- Links the pan motor above a drone's camera ball to the roll motor behind it.
- Datum: ball centre, where all axes cross; y to the rear, z up.
- Pan motor: turning face at z = 97, looking down, four M2.5 threads on a 14 mm circle, 7 mm hollow shaft.
- Roll motor: 40 mm diameter, 18 mm long, axis along y, fixed face at y = 81, four M2.5 threads on a 25 mm circle, 7 mm hollow shaft. A 46 mm cover, 3 mm thick, closes the rear with two 2.2 mm thread-forming screws at x = ±19.5, level with the axis.
- Thin looms run from shaft to shaft; two end at the top of the roll motor's rim, at y = 79.5.
- Room: dampers and screw heads end at z = 97 round the pan motor. Above that, a ring between the motor, 40 mm in diameter, and a 62 mm hole is free up to z = 112. Ball and yoke sweep to z = 55 and y = 63. A wall stands 98 mm from the pan axis.
- Stops: pan past ±160° against a fixed M3 screw at (0, −25), ending at z = 104. Roll past ±40°, by yoke lugs 6 mm high and 27 mm from the roll axis, which reach back to y = 72.
- Load: 11 N, 0.2 N m. 25 a year.

The arm is an elbow that has to be stiff, light and hollow for the looms. Sintered PA12 makes it in one piece, painted; two moulded halves would need a joint along the bend.

It is a box 34 mm wide with 2 mm walls and 3 mm floors under the motor screws. Only behind the looms' slot, 8 mm wide, is the back down to 1 mm. The upper limb lies between z = 61 and 92, clear of the yoke below and 5 mm under the dampers. A 28 mm boss bridges that 5 mm to the pan motor. A 22 mm opening beneath lets a driver reach its screws.

The rear limb ends in a cup 41.2 mm wide round the roll motor, with its back at y = 88. With the cover on, it turns inside the 98 mm wall.

Both stops are part of the shape. An 8 × 5 mm lug rises to z = 110 and meets the fixed screw at about 167°. The limb's flat sides, 17 mm from the axis, catch the yoke's lugs at about 45°.

The model, in build123d:

```python
"""Yaw arm."""

import math
from build123d import *

UP = (Align.CENTER, Align.CENTER, Align.MIN)
DOWN = (Align.CENTER, Align.CENTER, Align.MAX)
CUT = Mode.SUBTRACT
SIDES = (-1, 1)
CLEAR = {2.2: 2.5, 2.5: 2.9, 2.9: 3.2, 3: 3.4, 4: 4.5}
PILOT = {2.2: 1.7, 2.9: 2.3, 3.9: 3.1}  # for thread-forming screws


def sin(a):
    return math.sin(math.radians(a))


def cos(a):
    return math.cos(math.radians(a))


def polar(r, a):
    return r * cos(a), r * sin(a)


def ring(r, count, first=0):
    return [polar(r, first + k * 360 / count) for k in range(count)]


def facing(point, way):
    """A place whose z axis points along way."""
    return Plane(origin=point, z_dir=way).location


BALL_Z = 203
PLATE_T = 2
GIMBAL_PLATE_Z = 344
CAGE_L = 40
CRADLE_Z = GIMBAL_PLATE_Z - CAGE_L - PLATE_T
DAMPER_H = 14
DAMPED_Z = CRADLE_Z + PLATE_T + DAMPER_H
GM_D, GM_H, GM_BORE, GM_FIXED, GM_MOVING, GM_WALL = 40, 18, 7, ring(12.5, 4, 45), ring(7, 4, 45), 3  # gimbal motor
DRIVER_SCREWS = [(0, -25), (0, 25)]
YAW_W, YAW_NOSE, YAW_UNDER, YAW_FRONT, YAW_BACK, YAW_WALL = 34, -20, 61, 66, 88, 2
YAW_TOP = DAMPED_Z - GM_H - BALL_Z
YAW_DROP, YAW_BOSS_D, YAW_WAY_D = 5, 28, 22  # the arm hangs on a boss, 5 clear of dampers and screw heads
PAN_LUG, PAN_LUG_TOP = (8, 5), YAW_TOP + 13
YOKE_OUT = 63
CHEEK_OUT = 51
CHEEK_R = (27, 23)
CAP_SCREWS = [(-19.5, 0), (19.5, 0)]
CAP_ROOM_R = 16.5


def yaw_section(wall):
    front, back, under, top = YAW_FRONT + wall, YAW_BACK - wall, YAW_UNDER + wall, YAW_TOP - YAW_DROP - wall * GM_WALL / YAW_WALL
    with BuildSketch(Plane.YZ) as sketch:
        Polygon((YAW_NOSE + wall, under), (front, under), (front, 15 + 5 * wall), (back, 15 + 5 * wall), (back, top), (YAW_NOSE + wall, top), align=None)
        fillet([v for v in sketch.vertices() if v.X == back and v.Y > under], 46 - wall)
        fillet([v for v in sketch.vertices() if v.X == front and v.Y == under], 20 + wall)
    return sketch.sketch


ROLL_PLACE = facing((0, YOKE_OUT + GM_H, 0), (0, -1, 0))
CAP_PLACES = [Plane(origin=(0, YAW_BACK, 0), x_dir=(1, 0, 0), z_dir=(0, 1, 0)).location,
              *[Plane(origin=(s * CHEEK_OUT, 0, 0), x_dir=(0, 0, 1), z_dir=(s, 0, 0)).location for s in SIDES]]

with BuildPart() as arm:
    extrude(yaw_section(0), YAW_W / 2, both=True)
    fillet([e for e in arm.edges() if abs(e.center().X) > YAW_W / 2 - 0.1 and 16 < e.center().Z], 2.5)
    with Locations(CAP_PLACES[0]):
        Cylinder(CHEEK_R[1], YAW_BACK - YAW_FRONT, align=DOWN)
    with Locations((0, 0, YAW_TOP)):
        Cylinder(YAW_BOSS_D / 2, YAW_DROP + 1, align=DOWN)
    # this lug ends the pan on the fixed M3 screw
    with Locations((*DRIVER_SCREWS[1], PAN_LUG_TOP)):
        Box(*PAN_LUG, PAN_LUG_TOP - YAW_TOP + YAW_DROP + 1, align=DOWN)
    extrude(yaw_section(YAW_WALL), YAW_W / 2 - YAW_WALL, both=True, mode=CUT)
    # seat of the pan motor, with a way in for the driver
    with Locations((0, 0, YAW_TOP)):
        Hole(GM_BORE / 2, GM_WALL)
        with Locations(*GM_MOVING):
            Hole(CLEAR[2.5] / 2, GM_WALL)
    with Locations((0, 0, YAW_UNDER)):
        Cylinder(YAW_WAY_D / 2, YAW_TOP - GM_WALL - YAW_UNDER, align=UP, mode=CUT)
    # cup of the roll motor, and the cable's way down to it
    with Locations(ROLL_PLACE):
        Cylinder(GM_D / 2 + 0.6, GM_H, align=UP, mode=CUT)
        Hole(GM_BORE / 2, GM_WALL)
        with Locations(*GM_FIXED):
            Hole(CLEAR[2.5] / 2, GM_WALL)
    with Locations(CAP_PLACES[0]):
        Cylinder(CAP_ROOM_R, YAW_BACK - YOKE_OUT - GM_H - GM_WALL, align=DOWN, mode=CUT)
        with Locations(*CAP_SCREWS):
            Cylinder(PILOT[2.2] / 2, 6, align=DOWN, mode=CUT)
    with Locations((0, YAW_BACK - 5.5, 20)):
        Box(8, 9, 22, mode=CUT)

result = arm.part
```
